A hoverboard's wheel turns on a fixed axle held from the inboard side only. Take z = 0 at the tyre's middle, positive outboard. The frame's saddle is 16 mm in diameter from z = -73 to -35; a plate clamps from below, 6.5 mm under the axis, and a 4 mm dowel stands 2.5 mm out of the saddle's top at z = -69. Ball bearings sit at -26.5 to -16.5 (17 mm bore) and 18 to 26 (12 mm bore), the latter with a 0.4 mm gap inboard for a spring washer 16.5 mm across. The stator's aluminium carrier has a 17 mm bore, from -2 to 14. Three 2 mm wires and a 2.8 mm lead must run from between the bearings to the inboard end. The wheel brings 1500 N over a kerb and 15 N m. Make 200,000 a year.

Bending decides the section. At the saddle's edge, 35 mm from the load, 1500 N gives 52.5 N m. A 16 mm bar with an 8 mm bore and a flat has a modulus of about 330 mm³ there, so the stress is 158 MPa. C45 steel takes about twice that before it yields. All the diameters are round about one axis, so it is turned from bar.

The bore costs only 6% of the round bar's stiffness and takes the wires. They enter through a 13 x 8 mm slot in a 20 mm collar, whose ends also locate the inner bearing and the carrier.

The flat gives the clamp a face that stops rotation, and a 4.1 mm hole opposite drops over the dowel. Journals are 0.01 mm under the bearings' bores, so the wheel slides on. The carrier's seat is 0.05 mm over size, and is knurled because warm aluminium loosens on steel.

The model, in build123d:

```python
"""Axle, drawn along z from the tyre's middle; +x points down, toward the clamp's plate."""

import math
from build123d import *

WHEEL_X = 260  # the tyre's middle, where z = 0; this and DOWEL_X are measured from the scooter's middle
RUN_OUT = 0.45  # a tap's drill goes this many diameters deeper
DOWEL_X = 191
DOWEL_SEAT = 4.1
INNER_BEARING, INNER_BEARING_Z = (17, 35, 10), -26.5  # 6003
OUTER_BEARING, OUTER_BEARING_Z = (12, 28, 8), 18  # 6001
END_FLOAT = 0.4
AXLE_D, AXLE_BORE, AXLE_FLAT, AXLE_END, AXLE_FLAT_END = 16, 8, 6.5, -74, -35
COLLAR_D = 20
COLLAR_END = -2
SPIDER_BORE = 17
WIRE_SLOT_Z, WIRE_SLOT_WIDTH, AXLE_BORE_END = (-16, -3), 8, -5.5
JOURNAL_PLAY = 0.01
SPIDER_PRESS = 0.05


def block(x, y, z):
    """A box between limits; a single number stands for that much either side."""
    (x0, x1), (y0, y1), (z0, z1) = (sorted(v) if isinstance(v, tuple) else (-v, v) for v in (x, y, z))
    return Solid.make_box(x1 - x0, y1 - y0, z1 - z0, Plane((x0, y0, z0)))


def turned(profile):
    """A round body about z from (radius, z) corners."""
    return Solid.revolve(Face(Wire.make_polygon([(r, 0, z) for r, z in profile])), 360, Axis.Z)


def drilled(places, d, mouth, depth, core=None):
    """Blind holes upward from z = mouth: d wide to depth, then the tap drill's run-out and point."""
    r, tip = (core or d) / 2, depth + (RUN_OUT * d if core else 0)
    run_out = [(r, depth), (r, tip)] if core else []
    hole = turned([(0, -0.2), (d / 2, -0.2), (d / 2, depth), *run_out, (0, tip + r * math.tan(math.radians(20)))])
    return [Pos(p[0], p[1], mouth) * hole for p in places]


def axle_profile():
    """From the clamped end to the outer bearing's journal."""
    inner, outer, seat = (INNER_BEARING[0] - JOURNAL_PLAY) / 2, (OUTER_BEARING[0] - JOURNAL_PLAY) / 2, (SPIDER_BORE + SPIDER_PRESS) / 2
    shoulder, tip, step = INNER_BEARING_Z + INNER_BEARING[2], OUTER_BEARING_Z + OUTER_BEARING[2], INNER_BEARING_Z - 3
    face = OUTER_BEARING_Z - END_FLOAT
    inboard = [(AXLE_D / 2 - 0.6, AXLE_END), (AXLE_D / 2, AXLE_END + 0.6), (AXLE_D / 2, step), (inner, step + 1), (inner, shoulder), (COLLAR_D / 2, shoulder), (COLLAR_D / 2, COLLAR_END)]
    outboard = [(outer - 0.5, tip), (outer, tip - 0.5), (outer, face), (seat - 0.5, face), (seat, face - 1.5), (seat, COLLAR_END)]
    return inboard, outboard


inboard, outboard = axle_profile()
with BuildPart() as axle:
    with BuildSketch(Plane.XZ):
        Polygon((0, AXLE_END), *inboard, *outboard[::-1], (0, outboard[0][1]), align=None)
    revolve(axis=Axis.Z)
    # the wires' way: a bore with an eased mouth, and a slot out through the collar
    add(drilled([(0, 0)], AXLE_BORE, AXLE_END, AXLE_BORE_END - AXLE_END), mode=Mode.SUBTRACT)
    add(turned([(0, AXLE_END), (AXLE_BORE / 2 + 0.6, AXLE_END), (0, AXLE_END + AXLE_BORE / 2 + 0.6)]), mode=Mode.SUBTRACT)
    with BuildSketch(Plane.YZ), Locations((0, sum(WIRE_SLOT_Z) / 2)):
        SlotOverall(WIRE_SLOT_Z[1] - WIRE_SLOT_Z[0], WIRE_SLOT_WIDTH, rotation=90)
    extrude(amount=COLLAR_D, mode=Mode.SUBTRACT)
    add(block((AXLE_FLAT, COLLAR_D), COLLAR_D, (AXLE_END - 1, AXLE_FLAT_END)), mode=Mode.SUBTRACT)
    with BuildSketch(Plane.YZ), Locations((0, DOWEL_X - WHEEL_X)):
        Circle(DOWEL_SEAT / 2)
    extrude(amount=-AXLE_D, mode=Mode.SUBTRACT)

result = axle.part
```
